Two ball rows carry the tilt of a robot joint, and each needs its outer race: 10,000 a year, the same part at both ends. Datum is the back face, toward the middle of the unit.

It goes into a 250 JS5 seat in an iron housing, where 20 mm of length is free, and must neither shift nor creep. Thirty-eight balls of 15.875 mm run on a 225 mm circle, 10 mm from the back face, and push outward and toward that face at 40°. The ring has to pass over the balls, already in their cage, with its open side first. The cage's rim there is 240 mm across. At the back, the ring must also stop the ends of loose pins that reach from radius 109.5 to 119.5.

Each row sees 28 kN from tilt, up to 19.6 kN of thrust, and 22 kN of preload.

The balls push toward the back, so that side gets a high shoulder: the bore is 231 mm there, which also covers the outer 4 mm of the pin ends. The other side opens to 242 mm. That clears the balls, 240.9 mm over their outsides, and the cage rim, so the ring drops straight over a filled row.

The track radius is 8.2 mm against the ball's 7.94, close enough to spread the load without rubbing. Behind the deepest point 4.5 mm of wall is left, and the housing backs it up.

The outside is 250.03 mm, a light press, so the ring can't creep. It is 19 mm wide, within the free length.

Material is 100Cr6, forged as a ring, turned from both sides and hardened through, with faces, outside and track ground.

The model, in CadQuery:

```python
"""Main outer ring. Along z from its back face."""

from math import acos, cos, radians, sin
import cadquery as cq

EDGE = 0.5
BALL_D = 15.875
BALL_CIRCLE = 225
CONTACT_ANGLE, TRACK_R = 40, 8.2
BALL_SQUEEZE = 0.008                                    # at each contact: a preload of 22 kN, a fifth of the static rating
RING_OD, RING_W, RING_MOUTH_D = 250, 19, 242
RING_PRESS = 0.03                                       # a light press in the housing, so that the rings neither shift nor creep
RING_BORE, BALL_FROM_BACK = 231, 10
TRACK_OFFSET = TRACK_R - BALL_D / 2 + BALL_SQUEEZE
TRACK_DR, TRACK_DZ = TRACK_OFFSET * cos(radians(CONTACT_ANGLE)), TRACK_OFFSET * sin(radians(CONTACT_ANGLE))


def outer_track():
    """Bottom, middle and shoulder end (r, z) of the outer ring's track, z from its back face."""
    r, z = BALL_CIRCLE / 2 - TRACK_DR, BALL_FROM_BACK + TRACK_DZ
    sweep = acos((RING_BORE / 2 - r) / TRACK_R)
    return [(r + TRACK_R * cos(a), z - TRACK_R * sin(a)) for a in (0, sweep / 2, sweep)]


outside, bore, mouth = (RING_OD + RING_PRESS) / 2, RING_BORE / 2, RING_MOUTH_D / 2
bottom, middle, top = outer_track()
ring = (
    cq.Workplane("XZ")
    .moveTo(bore, 0)
    .lineTo(outside - 2 * EDGE, 0)
    .lineTo(outside, 2 * EDGE)
    .lineTo(outside, RING_W - 2 * EDGE)
    .lineTo(outside - 2 * EDGE, RING_W)
    .lineTo(mouth, RING_W)
    .lineTo(*bottom)
    .threePointArc(middle, top)
    .close()
    .revolve(360, (0, 0, 0), (0, 1, 0))
)

result = ring
```
